Holds all the antennas at the tail of a quadcopter, and bends in a crash instead of breaking them.

Datum: stack centre, tail towards +y; z = 0 is the upper plate's underside. In mm:

- Plate 2.5 thick. Tail corners (±17.1, 66) (±19.1, 69.5) (±19.1, 78.6) (±10, 78.6) (±8, 81.3) (±4, 81.3) (0, 75.8). The piece slides on from behind.
- Standoffs 5 across at (±16, 75.4), from the plate up to a top plate at z 22.5.
- M3 x 10 screws from below, heads 5.7 across, with 5 or more of thread in the standoffs.
- Three coax leads of 1.8 with connectors fitted, so they can't be threaded through a closed hole.
- Two receiver whips, splayed apart; one T antenna, low across the tail.
- Propeller tips pass at x ±35.9.
- Mould blades: 0.5 or thicker.

5,000 a year.

The standoffs are the natural pins: the piece slides over the tail, and they lock it. It is TPU, moulded upright between four slides.

Two sleeves fit round the standoffs with 0.15 mm of play. Under the plate a 5 mm foot is counterbored to leave 2 mm between the plate and the screw heads, which gives 10 - 2 - 2.5 = 5.5 mm of thread.

The coax leads are pressed in from the front through slits 0.5 mm wide, the thinnest blade. They rest in eyes of 2.4 and 2.6 mm, and the soft lips close behind them. The outer two eyes are in lobes hollowed from below under a 3.2 mm roof, which avoids thick plastic.

The whips go into 4.6 mm tubes that lean out about 37° from the vertical. These lie askew to every slide, so their 2.2 mm bores are drilled afterwards. Two low lugs with 4.2 mm eyes, joined by a 1.2 mm strip, hold the T antenna. All of it stays within about 20 mm of the centre line.

CAD program (FreeCAD, mm):

```python
"""Antenna mount. Slides over the tail of the upper plate and is pinned by the rear standoffs. The tubes lie askew to the mould's slides, so their bores are drilled."""

import math
import FreeCAD as App
import Part
from FreeCAD import Vector

MAIN_T = 2.5
SHORT_POST = 20
HEAD_POCKET = 6.4
SOFT_HOLE = 3.4
SOFT_PLAY = 0.15  # between a soft piece and the plate or standoff that it fits round
DRAFT = 1.5  # degrees, on the moulded pieces
POST_D = 5
TAIL_POST = (16, 75.4)
UPPER_OUTLINE = [(0, -16.3, 8), (26, -26.8, 6), (31, -16, 6), (21.3, -3, 14), (22, 8, 20), (27.3, 20.8, 2.5), (17.1, 32.5, 25), (17.1, 66, 5),
                 (19.1, 69.5, 3), (19.1, 78.6, 3.1), (10, 78.6, 1.5), (8, 81.3, 1.5), (4, 81.3, 1.5), (0, 75.8, 2.6)]
TAIL_TOP = MAIN_T + SHORT_POST - SOFT_PLAY
TAIL_FOOT_T = 5
TAIL_SEAT = 2  # plastic left under the screw heads
SLEEVE_R, SLEEVE_RING_H = 4.1, 5.5
BUTTRESS_Y, BUTTRESS_TOP = 81.8, 9.6
LUG_IN, LUG_OUT, LUG_HOLE_D, LUG_HOLE = 15, 18.8, 4.2, (93.2, -1.2)
LUG_PROFILE = [(TAIL_POST[1], -TAIL_FOOT_T), (96.4, -TAIL_FOOT_T), (97.4, -4), (97.4, 1), (95.6, 2.7), (89.6, 2.7), (88.3, 1.7), (TAIL_POST[1], 1.7)]
STRIP_T = 1.2
STRIP_OUTLINE = [(0, 81.5, 0), (1.8, 81.5, 1.2), (4.5, 90.3, 4), (LUG_OUT, 92, 0), (LUG_OUT, 95.2, 0), (0, 98.4, 70)]
TAIL_BODY = [(5, [(0, 81.2), (3, 81.4), (5.8, 84.6), (7.8, 81.4), (11, 79.6), (12, 76), (17.8, 77), (15.4, 83.5), (13, 89.1), (6, 89.9), (0, 89.5)]),
             (18.8, [(0, 81.8), (3, 82), (5.8, 84.6), (7.8, 81.4), (11, 79.6), (12, 76), (19.3, 77), (15.5, 85.8), (11.3, 93.8), (5.4, 94.4), (0, 91.8)]),
             (20.6, [(0, 83.2), (2.9, 83.3), (5.9, 85), (8.1, 81.8), (11.2, 79.8), (12.1, 76), (19.3, 77), (15.4, 85.8), (11.2, 93.8), (5.4, 94.4), (0, 91.8)]),
             (21.7, [(0, 84.8), (2.7, 84.8), (6.1, 85.6), (8.9, 82.4), (11.7, 80.2), (12.4, 76), (18.9, 77.2), (14.8, 85.6), (10.7, 93.2), (5.4, 93.7), (0, 91.2)]),
             (TAIL_TOP, [(0, 86.4), (2.6, 86.4), (6.6, 86.8), (10, 83.2), (12.4, 80.6), (12.8, 76), (18.2, 77.4), (13.8, 85.2), (9.9, 92), (5.4, 92.4), (0, 90)])]
TAIL_BODY_ROUNDS = (0, 0, 0, 0, 0, 0, 0, 0, 3.5, 7, 4)  # at each of those corners
SADDLE_R, SADDLE_Z = 16, 21.2  # the hollow between the lobes
TUBE_ROOT, TUBE_TIP, TUBE_D, TUBE_BORE = (12.3, 85.6, 9.5), (18, 90.2, 19.2), 4.6, 2.2
TUBE_DEPTH = 13  # it opens into the lobe's pocket
LOBE_POCKET = [(5, 86.8, 0.6), (8, 85, 0.6), (9, 82.5, 2), (12.6, 80.4, 1), (14, 82.2, 1), (12, 88.1, 1), (5, 88.8, 0.6)]
LOBE_ROOF = 3.2
COAX_EYE, COAX_EYE_D = (8.4, 89), 2.4
COAX_CONE_L, COAX_CONE_ANGLE = 5, 3
COAX_MIDDLE_Y, COAX_MIDDLE_D = 87.1, 2.6
SLIT_ANGLE, SLIT_L, SLIT_RUN_OUT = 30, 7, 2.6
SLIT_W = 0.5  # these are as narrow as a blade of the mould can be
SIDES = (1, -1)


def whole(half):
    """The corners of a symmetric outline, from its half. A sharp corner on the centre line is a straight edge."""
    right = [c for c in half if c[0] or c[2:] != (0,)]
    return right + [(-c[0], *c[1:]) for c in reversed(half) if c[0]]


def rounded(corners, z=0):
    """A wire through the corners at height z, each rounded by its radius."""
    points = [Vector(x, y, z) for x, y, r in corners]
    bends = []
    for i, point in enumerate(points):
        r = corners[i][2]
        if not r:
            bends.append((point,))
            continue
        back = (points[i - 1] - point).normalize()
        ahead = (points[(i + 1) % len(points)] - point).normalize()
        half_angle = back.getAngle(ahead) / 2
        reach = r / math.tan(half_angle)
        middle = (back + ahead).normalize() * (r / math.sin(half_angle) - r)
        bends.append((point + back * reach, point + middle, point + ahead * reach))
    edges = []
    for i, bend in enumerate(bends):
        if len(bend) == 3:
            edges.append(Part.Arc(*bend).toShape())
        edges.append(Part.LineSegment(bend[-1], bends[(i + 1) % len(bends)][0]).toShape())
    return Part.Wire(edges)


def pair(x, y):
    return [(side * x, y) for side in SIDES]


def tube_ends(side):
    """The root and the mouth of a splayed tube."""
    return [Vector(side * x, y, z) for x, y, z in (TUBE_ROOT, TUBE_TIP)]


def lobe_pockets():
    floor, roof = TAIL_BODY[0][0], TAIL_TOP - LOBE_ROOF
    inset = (floor - roof) * math.tan(math.radians(DRAFT / 2))
    top = Part.Face(rounded(LOBE_POCKET, roof)).makeOffset2D(inset)
    pocket = Part.makeLoft([rounded(LOBE_POCKET, floor), top.Wires[0]], True, True)
    return [pocket, pocket.mirror(Vector(0, 0, 0), Vector(1, 0, 0))]


def coax_eyes():
    """Eyes that are straight through the roof and taper below it. They meet the lobes' pockets from behind, so that an antenna leans to the rear."""
    z = TAIL_TOP - LOBE_ROOF
    tip_r = COAX_EYE_D / 2 - COAX_CONE_L * math.tan(math.radians(COAX_CONE_ANGLE))
    eyes = []
    for x, y in pair(*COAX_EYE):
        eyes.append(Part.makeCylinder(COAX_EYE_D / 2, LOBE_ROOF, Vector(x, y, z)))
        eyes.append(Part.makeCone(tip_r, COAX_EYE_D / 2, COAX_CONE_L, Vector(x, y, z - COAX_CONE_L)))
    return eyes


def antenna_moulding():
    """The antenna mount as it leaves the mould. z = 0 is the upper plate's underside."""
    # Body between the sleeves
    sections = [rounded(whole([(x, y, r) for (x, y), r in zip(half, TAIL_BODY_ROUNDS)]), z) for z, half in TAIL_BODY]
    part = Part.makeLoft(sections, True, True)
    part = part.cut(Part.makeCylinder(SADDLE_R, 2 * SADDLE_R, Vector(0, TUBE_ROOT[1] - SADDLE_R, SADDLE_Z + SADDLE_R), Vector(0, 1, 0)))
    part = part.cut(lobe_pockets())
    part = part.cut(coax_eyes())

    # Coax ways: a diagonal slit from each notch to an eye in the lobe's roof, and a straight one to the middle hole
    for side in SIDES:
        place = App.Placement(Vector(side * COAX_EYE[0], COAX_EYE[1], TAIL_TOP), App.Rotation(Vector(0, 0, 1), -side * SLIT_ANGLE))
        run_out = Part.makeBox(SLIT_W, 2 * SLIT_RUN_OUT, LOBE_ROOF, Vector(-SLIT_W / 2, -SLIT_RUN_OUT, -LOBE_ROOF))
        slit = Part.makeBox(SLIT_W, SLIT_L, TAIL_TOP, Vector(-SLIT_W / 2, -COAX_EYE_D / 2 - SLIT_L, -TAIL_TOP))
        for blade in (run_out, slit):
            part = part.cut(blade.transformed(place.toMatrix()))
    part = part.cut(Part.makeCylinder(COAX_MIDDLE_D / 2, TAIL_TOP + 1, Vector(0, COAX_MIDDLE_Y, 0)))
    part = part.cut(Part.makeBox(SLIT_W, SLIT_L, TAIL_TOP, Vector(-SLIT_W / 2, COAX_MIDDLE_Y - SLIT_L, 0)))
    part = part.removeSplitter()

    # Sleeves, open to the front between the foot and the top ring
    posts = pair(*TAIL_POST)
    part = part.multiFuse([Part.makeCylinder(SLEEVE_R, TAIL_TOP, Vector(x, y, 0)) for x, y in posts]).removeSplitter()
    part = part.cut([Part.makeBox(2 * SLEEVE_R, SLEEVE_R, TAIL_TOP - SLEEVE_RING_H, Vector(x - SLEEVE_R, y - SLEEVE_R, 0)) for x, y in posts])
    part = part.multiFuse([Part.makeCylinder(SLEEVE_R, TAIL_FOOT_T, Vector(x, y, -TAIL_FOOT_T)) for x, y in posts]).removeSplitter()

    # Buttresses, and the lugs and strip that carry a T antenna, whose flexible whips are threaded through the eyes
    buttresses = []
    lugs = []
    for x in (LUG_IN, -LUG_OUT):
        x_end = x + LUG_OUT - LUG_IN
        outline = [(x, TAIL_POST[1], STRIP_T), (x_end, TAIL_POST[1], STRIP_T), (x_end, BUTTRESS_Y, STRIP_T), (x, BUTTRESS_Y, STRIP_T)]
        buttresses.append(Part.Face(rounded(outline)).extrude(Vector(0, 0, BUTTRESS_TOP)))
        profile = Part.makePolygon([Vector(x, y, z) for y, z in LUG_PROFILE + LUG_PROFILE[:1]])
        lug = Part.Face(profile).extrude(Vector(LUG_OUT - LUG_IN, 0, 0))
        hole = Part.makeCylinder(LUG_HOLE_D / 2, LUG_OUT - LUG_IN + 2, Vector(x - 1, *LUG_HOLE), Vector(1, 0, 0))
        lugs.append(lug.cut(hole))
    part = part.multiFuse(buttresses).removeSplitter()
    part = part.multiFuse(lugs).removeSplitter()
    strip = Part.Face(rounded(whole(STRIP_OUTLINE), -TAIL_FOOT_T)).extrude(Vector(0, 0, STRIP_T))
    part = part.fuse(strip).removeSplitter()

    # Splayed tubes for the receiver's whips
    for side in SIDES:
        root, tip = tube_ends(side)
        part = part.fuse(Part.makeCylinder(TUBE_D / 2, (tip - root).Length, root, tip - root))
    part = part.removeSplitter()

    # Room for the plate, the standoffs and the screws
    room_h = MAIN_T + SOFT_PLAY
    plate = Part.Face(rounded(whole(UPPER_OUTLINE))).makeOffset2D(SOFT_PLAY).extrude(Vector(0, 0, room_h))
    between = Part.makeBox(2 * LUG_IN, 2 * SLEEVE_R, room_h, Vector(-LUG_IN, TAIL_POST[1] - SLEEVE_R, 0))
    part = part.cut(plate.fuse(between).removeSplitter())
    for x, y in posts:
        part = part.cut(Part.makeCylinder(POST_D / 2 + SOFT_PLAY, TAIL_TOP, Vector(x, y, 0)))
        part = part.cut(Part.makeCylinder(SOFT_HOLE / 2, TAIL_FOOT_T, Vector(x, y, -TAIL_FOOT_T)))
        part = part.cut(Part.makeCylinder(HEAD_POCKET / 2, TAIL_FOOT_T - TAIL_SEAT, Vector(x, y, -TAIL_FOOT_T)))
    return part.removeSplitter()


part = antenna_moulding()
for side in SIDES:
    root, tip = tube_ends(side)
    part = part.cut(Part.makeCylinder(TUBE_BORE / 2, TUBE_DEPTH, tip, root - tip))

result = part.removeSplitter()
Part.show(result)
```
